Twelve iron teeth, stacked about 43 mm long, surround the ten-pole rotor of a servo motor; each carries 0.26 mWb, alternating at up to 375 Hz, and the ring passes 3.8 N m to its frame. Design the sheet, of which 6.4 million are needed a year: it sits tight in an aluminium frame bored 56.00 mm that warms by 80 K, round a rotor of 33.2 mm, and is clocked by a 2 mm dowel that comes straight down from above, with its tip at (-2, 27) mm from the axis. Each tooth takes a coil 10.4 mm wide between radii of 18 and 24.4 mm; in the finished ring neighbouring coils come within about 0.5 mm, yet the winder's wire guide needs a lane of 3.5 mm between full coils.

At 375 Hz thick iron would heat by eddy currents, so the sheet is 0.35 mm M270-35A, stamped in a progressive die. Teeth 4.8 mm wide carry 0.26 mWb / (4.8 x 43 mm²) = 1.3 T. The 34 mm bore leaves a gap of 0.4 mm.

The lane decides the yoke. It is sheared between the teeth, without scrap, up to eleven webs 0.4 mm thick at the rim. Opened straight, the teeth stand 14.4 mm apart at the webs, and 14.4 - 10.4 leaves 4 mm. A small slot beside each web spreads the bend, so the metal strains by about 9 %. The twelfth joint is cut through, with a 0.4 mm tongue to register the ends and a groove for the weld.

The outside is 56.09 mm. Of that 0.09 mm grip, the warm frame gives back 0.05. A groove 2.05 mm wide takes the dowel.

CAD program (CadQuery, mm):

```python
"""Stator lamination."""

import math
import cadquery as cq

SHRINK_FIT = 0.09  # the warm frame gives 0.05 of it back
TEETH = 12
STATOR_D, STATOR_BORE = 56, 34
SHEET = 0.35
TOOTH_W = 4.8
SHOE_BACK, SLOT_FLOOR = 17.9, 24.5  # along a tooth, from the axis
SLOT_MOUTH, SLOT_R = 2, 0.45
HINGE_AT, HINGE_SLOT = 27.3, (0.7, 1.5, 0.2)  # leaves a web of 0.4, which is strained by 9 % when the strip lies straight
SHEARED, SHEAR_END = 0.02, 27  # the gap of a cut without scrap, and where it ends
SEAM_ANGLE, SEAM_TONGUE = 255, (26.5, 0.4)  # where the strip's ends meet; the tongue's radius and height
WELD_GROOVE_AT, WELD_GROOVE_D = 28.1, 2.3
DOWEL_X = -2
DOWEL_GROOVE, DOWEL_GROOVE_AT = (2.05, 2, 0.2), 27.9


def polar(radius, degrees, across=0):
    a = math.radians(degrees)
    return radius * math.cos(a) - across * math.sin(a), radius * math.sin(a) + across * math.cos(a)


TOOTH_ANGLES = [360 / TEETH * k for k in range(TEETH)]
HALF_PITCH = 180 / TEETH


def slot_corners(inset):
    """The corners of a slot at a tooth's shoe and root, inset from the iron; x runs along the tooth."""
    return [(SHOE_BACK + inset, TOOTH_W / 2 + inset), (SLOT_FLOOR - inset, TOOTH_W / 2 + inset)]


def beside_middle(x, off):
    """The point at x along a tooth that lies this far off the middle of the slot."""
    return x, (x * math.sin(math.radians(HALF_PITCH)) - off) / math.cos(math.radians(HALF_PITCH))


def both_sides(corners):
    """Corners (along a tooth, across it, radius) and their images beyond the middle of the slot, which is turned to lie along x."""
    side = [(*polar(along, HALF_PITCH, -across), radius) for along, across, radius in corners]
    return side + [(x, -y, radius) for x, y, radius in reversed(side) if y > 1e-6]


MOUTH = [(*beside_middle(x, SLOT_MOUTH / 2), 0.2) for x in (STATOR_BORE / 2 - 1, SHOE_BACK)]
SLOT = both_sides(MOUTH + [(*corner, SLOT_R) for corner in (*slot_corners(0), beside_middle(SLOT_FLOOR, 0))])


def rounded_polygon(corners):
    shape = cq.Workplane("XY").polyline([c[:2] for c in corners]).close().extrude(SHEET)
    for x, y, radius in corners:
        shape = shape.edges(cq.selectors.NearestToPointSelector((x, y, SHEET / 2))).fillet(radius)
    return shape


def rounded_rectangle(center, width, height, radius):
    return (
        cq.Workplane("XY")
        .center(*center)
        .rect(width, height)
        .extrude(SHEET)
        .edges("|Z")
        .fillet(radius)
    )


HINGE_ANGLES = [angle + HALF_PITCH for angle in TOOTH_ANGLES if angle + HALF_PITCH != SEAM_ANGLE]
HINGE_CUT = [(SLOT_FLOOR, 0), (SHEAR_END, 0)]
SEAM_CUT = [(SLOT_FLOOR, 0), (SEAM_TONGUE[0] - SEAM_TONGUE[1], 0), SEAM_TONGUE, (SEAM_TONGUE[0] + SEAM_TONGUE[1], 0), (SHEAR_END, 0)]
YOKE_CUTS = [(angle, HINGE_CUT) for angle in HINGE_ANGLES] + [(SEAM_ANGLE, SEAM_CUT)]

slot = rounded_polygon(SLOT)
hinge = rounded_rectangle((HINGE_AT, 0), *HINGE_SLOT)

lamination = (
    cq.Workplane("XY")
    .circle((STATOR_D + SHRINK_FIT) / 2)
    .circle(STATOR_BORE / 2)
    .extrude(SHEET)
)
for angle in TOOTH_ANGLES:
    lamination = lamination.cut(slot.rotate((0, 0, 0), (0, 0, 1), angle + HALF_PITCH))
for angle in HINGE_ANGLES:
    lamination = lamination.cut(hinge.rotate((0, 0, 0), (0, 0, 1), angle))
for angle, cut in YOKE_CUTS:
    outline = [(x, y - SHEARED / 2) for x, y in cut] + [(x, y + SHEARED / 2) for x, y in reversed(cut)]
    gap = cq.Workplane("XY").polyline([polar(x, angle, y) for x, y in outline]).close().extrude(SHEET)
    lamination = lamination.cut(gap)

weld_groove = (
    cq.Workplane("XY")
    .center(*polar(WELD_GROOVE_AT, SEAM_ANGLE))
    .circle(WELD_GROOVE_D / 2)
    .extrude(SHEET)
)
dowel_groove = rounded_rectangle((DOWEL_X, DOWEL_GROOVE_AT), *DOWEL_GROOVE)

result = lamination.cut(weld_groove).cut(dowel_groove)
```
